Design the finger control of a surgical saw. Distances run back from the handle's front face, along the control's axis, at rest.

It slides 5 mm in a 9.1 mm bush, 11.5 mm long. A 2.5 mm pin at 8 mm, whose tip stops 2.6 mm from the axis, must limit the travel and keep the control upright. A return spring, 6.8 mm outside and 5.4 mm inside, runs from 13 mm to the pocket's floor at 27.3 mm, and pushes with 6 to 12 N.

A 7.9 mm cross shaft lies at 16 mm, 7.5 mm below the axis. On safe its round must block the control within 1 mm; on run, a flat 2.6 mm above the shaft's centre must let it pass. A 4 x 6 mm magnet has to end at 21.5 mm, for a sensor behind the floor, and must survive steam without glue.

Gloved fingers, blood, washing, 137 °C. Yearly need: 1,500.

The cross shaft sets the stem's shape. A 9 mm stem reaches 3 mm above the shaft's centre: 0.4 mm over the flat, but below the top of the round. It ends in a shoulder at 13 mm, which meets the round after 0.4 mm. From there a 5 mm tip passes above the shaft and carries the spring.

The magnet sits in the tip's end, and a 0.5 mm rim is rolled over it. That asks for a ductile steel, so I choose 304 stainless, turned, milled and polished.

A slot in the stem's side, 7.5 mm long and 2.6 mm wide, gives the 2.5 mm pin its 5 mm of travel and stops the stem turning. Its floor is 0.5 mm clear of the pin's tip.

The pad is 19 mm high and 12 mm wide, hollowed 1.5 mm deep to a 28 mm radius for the finger. Its back starts 5.5 mm ahead of the handle, so 0.5 mm remains at full travel.

The part in CadQuery (millimetres):

```python
"""Trigger. z runs back from the pad's back, which at rest is 5.5 mm ahead of the handle's front face; x points down.

PAD_X and CROSS_PIN_X count from a point 56 mm ahead of that face.
"""

import cadquery as cq

PAD_H, PAD_W, PAD_T, PAD_R, PAD_HOLLOW, PAD_DIP, PAD_X, TRIGGER_TRAVEL = 19, 12, 4, 3, 28, 1.5, 50.5, 5
TRIGGER_D, TRIGGER_L, TIP_D, TIP_END, MAGNET_D, MAGNET_L, RIM_T = 9, 18.5, 5, 27.5, 4, 6, 0.5
TRIGGER_OUT = [(TRIGGER_D, 0), (TRIGGER_D, TRIGGER_L), (TIP_D, TRIGGER_L), (TIP_D, TIP_END)]
MAGNET_HOLE, MAGNET_AT = MAGNET_D + 0.05, TIP_END - RIM_T - MAGNET_L  # the magnet's south pole faces the sensor's marked face
TRIGGER_IN = [(MAGNET_HOLE, MAGNET_AT), (MAGNET_HOLE, TIP_END - RIM_T), (3.2, TIP_END - RIM_T), (3.2, TIP_END)]  # the rim is rolled over the magnet
STOP_D = 2.5
STOP_TIP = 2.6
CROSS_PIN_X = 64

profile = [(d / 2, z) for d, z in TRIGGER_OUT + TRIGGER_IN[::-1]]
stem = (
    cq.Workplane("XZ")
    .polyline([(0, 0), *profile, (0, MAGNET_AT)])
    .close()
    .revolve(360, (0, 0), (0, 1))
)

slot = (
    cq.Workplane("XZ", origin=(0, STOP_TIP - 0.5, 0))
    .center(0, CROSS_PIN_X - PAD_X - TRIGGER_TRAVEL / 2)
    .slot2D(TRIGGER_TRAVEL + STOP_D, STOP_D + 0.1, 90)
    .extrude(-TRIGGER_D)
)

hollow = (
    cq.Workplane("XZ")
    .center(0, PAD_DIP - PAD_T - PAD_HOLLOW)
    .circle(PAD_HOLLOW)
    .extrude(PAD_H / 2, both=True)
)

trigger = (
    cq.Workplane("XY")
    .rect(PAD_H, PAD_W)
    .extrude(-PAD_T)
    .edges("|Z")
    .fillet(PAD_R)
    .cut(hollow)
    .union(stem)
    .cut(slot)
)

result = trigger
```
